Each end of the two cross shafts in a cart carrier's lift runs in a bought pillow block, and this piece is the seat under it, beside the vehicle's side wall. The seat lies 36.5 mm below the shaft's axis. The block's foot is 38 by 140 mm, centred 51 mm from the wall, with slots for M10 screws 52.5 mm before and behind the shaft. An upright plate 8 mm thick supports the seat from below, under the shaft, from 22 to 72 mm off the wall. A crank swings past with its face 76 mm from the wall. At the lift's relief pressure the shaft presses with up to 2.8 kN down, when the lift is raised, and 3.5 kN along the wall. Indoor use, 200 a year.

A plate of 72 by 140 mm covers the block's foot and stops 4 mm short of the crank. It is laser cut from S235 and welded to the wall and to the plate below.

The lengthwise force acts 36.5 mm above the seat, so one screw sees 3.5 × 36.5 / 105 = 1.2 kN on top of half the weight, 1.4 kN. Over the 48.5 mm from the supporting plate that is 126 N m. A section of 72 by 10 mm then carries 105 MPa, without counting the wall weld.

Ten millimetres also gives the M10 threads one diameter of length, so nobody has to hold a nut underneath. The two inner corners are rounded to R2.

The model, in CadQuery:

```python
"""Block shelf.

x runs from the vehicle's middle, with the wall's face at x = 284, and y from the shaft's axis; the seat is the top face, at z = 10."""

import cadquery as cq

HALF = 290
WALL = 6
INSIDE = HALF - WALL
SHELF_X = 212
BLOCK_SHELF = 10
BLOCK_X = 233
BLOCK_LENGTH = 140
BLOCK_SCREW = 52.5

result = (
    cq.Workplane("XY")
    .box(INSIDE - SHELF_X, BLOCK_LENGTH, BLOCK_SHELF, centered=(False, True, False))
    .translate((SHELF_X, 0, 0))
    .edges("|Z and <X")
    .fillet(2)
    .cut(
        cq.Workplane("XY")
        .pushPoints([(BLOCK_X, y) for y in (-BLOCK_SCREW, BLOCK_SCREW)])
        .circle(10 / 2)
        .extrude(BLOCK_SHELF)
    )
)
```
